- Datum: middle of the jack's front face; y toward the cable, z up, mm.
- Job: insulating rear piece of a screened jack. It steadies eight wire forks, guides the wire cap and latches the jack in its panel.
- Forks: 0.4 thick, 2.8 wide tapering to 1.7, from the board's back at y 15.9 to y 21.5. At x -3.45 and 1.15 they stand at z ±5.15; at x -1.15 and 3.45, at z ±3.8.
- Board: 9.4 wide, 12.6 high, centred. Press its back home along the upper and lower edges.
- Shell: ends at y 16.3, opening 11.2 x 14.4, top at z 8. Side windows y 12.4 to 13.9, z ±2.3. From each a groove inside, z ±2.55, with its wall at x ±6.45, runs back to the shell's end and is open there. Cheeks above leave x ±5 free.
- Panel: 1.5 sheet, front at y 8.9, upper edge at z 11.3. Press the shell onto the lower edge; release by finger.
- Cap: 12.6 wide, pushed on from behind with 200 N; must fit one way only.
- V-0, -10 to +60 °C. 500,000 a year.

Snap arms and a panel latch must bend, so this is polycarbonate V-0. The mould opens along the forks, and one top slide forms the latch's shoulders.

Each fork stands in a slot with 0.1 clearance a side and a funnel at its mouth. Two towers, tied to four posts, surround the rows. The posts guide the cap. On one side they start 0.7 further from the middle, so a cap turned round cannot go home.

At each side an arm ends in a barb that reaches about 0.3 behind the window's edge. The 1.1 floor is thinned to 0.6 round the arms' roots and bends with them.

The latch is 9.8 wide, with a 1.6 gap between its shoulders for the sheet. Its seat is moulded 0.35 above the panel's edge. It therefore stays bent in use and keeps pressing the shell down on the sheet.

CAD program (FreeCAD, mm):

```python
"""IDC housing."""

import FreeCAD as App
import Part
from FreeCAD import Vector
from math import radians, sin, tan

DRAFT = 0.6
PLAY = 0.1
CORNER_R = 0.3
SLOPE = tan(radians(DRAFT))
HALF_W = 7.25
HALF_H = 8
PANEL_FRONT = 8.9
PANEL_BACK = 10.5
PANEL_HOLE = 19.3
WINDOW_Y, WINDOW_END, WINDOW_Z = 12.4, 13.9, 2.3
BOARD_X = 4.7
BOARD_Z = 6.3
BOARD_Y = 14.3
BOARD_T = 1.6
BOARD_SEAT = 0.45
IDC_ROWS, IDC_PITCH = (5.15, 3.8), 2.3
IDC_T = 0.4
IDC_W = 2.8
IDC_TAPER = (1.5, 3.7)
BOARD_BACK = BOARD_Y + BOARD_T
IDC_PLACES = [((k - 1.5) * IDC_PITCH, way * IDC_ROWS[k % 2]) for way in (1, -1) for k in range(4)]
FLOOR_Y, FLOOR_T, FLOOR_X, FLOOR_Z = 16.35, 1.1, 6.3, 8.1
FLOOR_TOP, BARB_Y = FLOOR_Y + FLOOR_T, WINDOW_END - PLAY / 2
GUARD_END, GUARD_T, POST_X, POST_Z, BARB_X = 18.7, 1.1, 5.2, (3.6, 6.5), 6.76
TOWER_END, KEY = 19.3, 0.7
ARM_X, ARM_Z, RELIEF_DEPTH, RELIEF_REACH = 5.3, WINDOW_Z - PLAY, 0.5, 1.2
LATCH_X, LATCH_GAP_X, LATCH_TIP, LATCH_NOSE, LATCH_KNEE = 4.9, 2.35, 6.1, 7.3, 13.8
LATCH_TOP = 12.3
LATCH_ROOT = 9.8
LATCH_PRELOAD = 0.35
PANEL_TOP = PANEL_HOLE - HALF_H
LATCH_SEAT = PANEL_TOP + LATCH_PRELOAD
LATCH_UNDER = [(FLOOR_Y, 9.25), (LATCH_KNEE, 9.3), (PANEL_BACK, 9.95), (LATCH_TIP, 10)]
LATCH_OVER = [(LATCH_TIP, 10.3), (LATCH_NOSE, PANEL_TOP), (PANEL_BACK, PANEL_TOP), (LATCH_KNEE, 10.4), (FLOOR_TOP, 10.35, 1.2)]
CAP_Y = 21.2
CAP_BODY_X = POST_X - PLAY / 2
CAP_BODY_Z = 6.45
CAP_THROAT_Z = 2.5
FORK_POCKET = (2.1, 0.7, 2.2)

ORIGIN = Vector(0, 0, 0)
X, Y, Z = Vector(1, 0, 0), Vector(0, 1, 0), Vector(0, 0, 1)


def outline(points, origin, u_dir, v_dir):
    """A polygon; a third number rounds that corner."""
    corners = [origin + u_dir * p[0] + v_dir * p[1] for p in points]
    edges, ends = [], []
    for k, corner in enumerate(corners):
        if len(points[k]) == 2:
            ends.append((corner, corner))
            continue
        radius = points[k][2]
        back = (corners[k - 1] - corner).normalize()
        ahead = (corners[(k + 1) % len(corners)] - corner).normalize()
        half = back.getAngle(ahead) / 2
        start = corner + back * (radius / tan(half))
        end = corner + ahead * (radius / tan(half))
        middle = corner + (back + ahead).normalize() * (radius / sin(half) - radius)
        edges.append(Part.Arc(start, middle, end).toShape())
        ends.append((start, end))
    for k in range(len(ends)):
        edges.append(Part.LineSegment(ends[k - 1][1], ends[k][0]).toShape())
    return Part.Face(Part.Wire(Part.sortEdges(edges)[0]))


def block(x0, x1, z0, z1, start, end, angle=0):
    """A block from y = start to y = end, narrowing by a draft angle."""
    x0, x1 = sorted((x0, x1))
    inset = (end - start) * tan(radians(angle))
    return Part.makeWedge(x0, start, z0, z0 + inset, x0 + inset, x1, end, z1, z1 - inset, x1 - inset)


def fork_slot():
    """Slot that steadies a fork and follows its taper, with a funnel"""
    wide, half_t = IDC_W / 2 + PLAY, IDC_T / 2 + PLAY
    half = [(wide, FLOOR_Y), (wide - PLAY / 4, BOARD_BACK + IDC_TAPER[0]), (FORK_POCKET[0] / 2, TOWER_END)]
    plan = half + [(-x, y) for x, y in reversed(half)]
    slot = outline(plan, Vector(0, 0, -half_t), X, Y).extrude(Z * (2 * half_t))
    return slot.fuse(block(-wide, wide, -half_t - 0.2, half_t + 0.2, FLOOR_Y, FLOOR_Y + 0.5, 25))


housing = block(-FLOOR_X, FLOOR_X, -FLOOR_Z, FLOOR_Z, FLOOR_Y, FLOOR_TOP)

# The floor is thinned round the root of each snap arm, and bends with it
relief = block(ARM_X - RELIEF_REACH, HALF_W, -ARM_Z - 0.7, ARM_Z + 0.7, FLOOR_Y, FLOOR_Y + RELIEF_DEPTH)
housing = housing.cut(relief).cut(relief.mirror(ORIGIN, X))

# Guard wall for the wires' ends with its ribs, and the tower round a row of forks
walls = block(-FLOOR_X, FLOOR_X, FLOOR_Z - GUARD_T, FLOOR_Z, FLOOR_TOP, GUARD_END, DRAFT)
for x in (-IDC_PITCH, IDC_PITCH):
    walls = walls.fuse(block(x - 0.5, x + 0.5, IDC_ROWS[0], FLOOR_Z - 0.3, FLOOR_TOP, GUARD_END, DRAFT))
walls = walls.fuse(block(-CAP_BODY_X, CAP_BODY_X, CAP_THROAT_Z, CAP_BODY_Z, FLOOR_TOP, TOWER_END, DRAFT))
housing = housing.fuse(walls).fuse(walls.mirror(ORIGIN, Z))

# Ledge that presses the board home
ledge = block(PLAY - BOARD_X, BOARD_X - PLAY, BOARD_Z - BOARD_SEAT, BOARD_Z - PLAY / 2, FLOOR_Y, BOARD_BACK) if BOARD_BACK > FLOOR_Y else block(
    PLAY - BOARD_X, BOARD_X - PLAY, BOARD_Z - BOARD_SEAT, BOARD_Z - PLAY / 2, BOARD_BACK, FLOOR_Y
)
housing = housing.fuse(ledge).fuse(ledge.mirror(ORIGIN, Z))

# Arm with the barb that snaps into the body's window
arm_tip, root_y = WINDOW_Y + PLAY, FLOOR_Y + RELIEF_DEPTH
barb = [(FLOOR_X - PLAY, arm_tip), (BARB_X, BARB_Y - 0.2), (BARB_X, BARB_Y), (FLOOR_X, BARB_Y)]
root = [(FLOOR_X, FLOOR_TOP), (ARM_X - 1, root_y), (ARM_X, root_y, CORNER_R)]
inset = (FLOOR_TOP - WINDOW_Y) * SLOPE
arm_taper = Part.makeWedge(
    inset - HALF_W, WINDOW_Y, inset - ARM_Z, -ARM_Z, -HALF_W,
    HALF_W - inset, FLOOR_TOP, ARM_Z - inset, ARM_Z, HALF_W,
)
arm = (
    outline([*root, (ARM_X + 5 * SLOPE, arm_tip), *barb], Vector(0, 0, -ARM_Z), X, Y)
    .extrude(Z * (2 * ARM_Z))
    .common(arm_taper)
)
housing = housing.fuse(arm).fuse(arm.mirror(ORIGIN, X))

# Mounting latch: a sprung arm with a shoulder on each side of the panel; its seat presses the body on the panel's lower edge
root = [(FLOOR_TOP, FLOOR_Z), (FLOOR_Y, FLOOR_Z), (*LATCH_UNDER[0], CORNER_R)]
latch = outline([*root, *LATCH_UNDER[1:], *LATCH_OVER], Vector(-LATCH_X, 0, 0), Y, Z).extrude(X * (2 * LATCH_X))
ramp = [LATCH_OVER[0], (PANEL_FRONT - 0.4, LATCH_TOP, 0.3), (PANEL_FRONT - 0.05, LATCH_TOP, 0.15), (PANEL_FRONT, LATCH_SEAT)]
stop = [(PANEL_BACK, LATCH_SEAT), (PANEL_BACK + 0.05, LATCH_TOP, 0.15), (PANEL_BACK + 0.5, LATCH_TOP, 0.3), (PANEL_BACK + 1.6, PANEL_TOP - 0.6)]
slant = [(LATCH_GAP_X - 0.9, LATCH_ROOT), (LATCH_GAP_X + 0.3, LATCH_TOP), (LATCH_X, LATCH_TOP, 0.2), (LATCH_X, LATCH_ROOT)]
shoulders = (
    outline(ramp + stop, ORIGIN, Y, Z)
    .extrude(X * LATCH_X)
    .common(outline(slant, ORIGIN, X, Z).extrude(Y * FLOOR_Y))
)
housing = housing.fuse(latch).fuse(shoulders).fuse(shoulders.mirror(ORIGIN, X)).removeSplitter()

# Posts that guide the cap, tied to the towers; they stand further apart on one side, so that it goes on one way only
for way, key in (1, 0), (-1, KEY):
    for x, end in (POST_X, CAP_Y - PLAY), (POST_X - 1, TOWER_END):
        post = block(way * x, way * FLOOR_X, POST_Z[0] + key, POST_Z[1], FLOOR_TOP, end, DRAFT)
        housing = housing.fuse(post).fuse(post.mirror(ORIGIN, Z)).removeSplitter()

slot = fork_slot()
for x, z in IDC_PLACES:
    housing = housing.cut(slot.translated(Vector(x, 0, z)))

result = housing.removeSplitter()
Part.show(result)
```
